- Job: carries the flat deck of an animatronic hat on its domed cap. Four stand at 90° round the cap's axis; four are needed a year.
- Datum: the cap's axis and the deck's underside.
- Cap: outer radius 90 mm, its centre 89.2 mm below the datum. The rib is fixed to it.
- Deck: 5 mm plywood, radius 76.5 mm, with a 26 mm centre hole. Its front is cut straight, 60.5 mm from the axis, square across one rib. It can be slotted to suit. A speaker lies flat on its top, across one rib.
- Two modules hang beside the ribs. Their 2 mm feet bear on the ribs' outer ends, 64 mm from the axis, with 2.2 × 9.5 mm tapping screws 4.5 and 13.5 mm below the datum. Any rib may have to take either.
- The modules' walls stand 4.8 mm from each rib's midplane.
- Load: the hat's 420 g, about 4 N, on one rib when the head tilts.
- Indoors, dry.

The screws into the rib's end decide its thickness. Plywood 9 mm thick leaves 3.75 mm on each side of a 1.5 mm pilot, and 0.3 mm to the modules' walls. The pilots are 8.5 mm deep, since 7.5 mm of screw passes the foot. Every rib gets both, so one piece fits all four places.

Laser cutting gives the profile in one pass, including the 90 mm arc that sits on the cap. The rib runs from 32 to 64 mm from the axis and grows from 5 to 26 mm high. Its foot offers about 38 × 9 mm of glue face, ample for 4 N.

Two tabs, 6.4 mm wide, locate it in the deck and keep it from turning. They are 5 mm high, so they end flush under the speaker, and their 0.5 mm chamfers lead them into the slots. The outer tab reaches 60.4 mm from the axis, so at the deck's straight front its slot is open at the end; the inner slot, closed all round, still locates that rib.

The part in CadQuery (millimetres):

```python
"""Rib, drawn lying flat: x runs outward from the cap's axis, y up from the deck's underside, z through the plywood from one face."""

import cadquery as cq

PLY = 5
THICK_PLY = 9
LEAD_IN = 0.5  # chamfer on the tabs
WOOD_PILOT = 1.5
CAP_R = 90
DECK_Z = 94.2
RIB_OUT = 64
RIB_IN = 32
RIB_TABS = (44.3, 57.2)
RIB_TAB = 6.4
DUCT_DROP, TRAY_DROP, RIB_PILOT_L = 4.5, 13.5, 8.5  # pilots in a rib's end, below its top edge

CAP_DROP = DECK_Z - PLY  # from the deck's underside to the cap's centre

tenons = (
    cq.Workplane("XY")
    .pushPoints([(radius, PLY / 2) for radius in RIB_TABS])
    .rect(RIB_TAB, PLY)
    .extrude(THICK_PLY)
    .edges("|Z and >Y")
    .chamfer(LEAD_IN)
)
cap = cq.Workplane("XY").center(0, -CAP_DROP).circle(CAP_R).extrude(THICK_PLY)

rib = (
    cq.Workplane("XY")
    .moveTo(RIB_IN, -RIB_OUT)
    .rect(RIB_OUT - RIB_IN, RIB_OUT, centered=False)
    .extrude(THICK_PLY)
    .cut(cap)
    .union(tenons)
    .copyWorkplane(cq.Workplane("YZ", origin=(RIB_OUT, 0, 0)))
    .pushPoints([(-drop, THICK_PLY / 2) for drop in (DUCT_DROP, TRAY_DROP)])
    .hole(WOOD_PILOT, RIB_PILOT_L)
)

result = rib
```
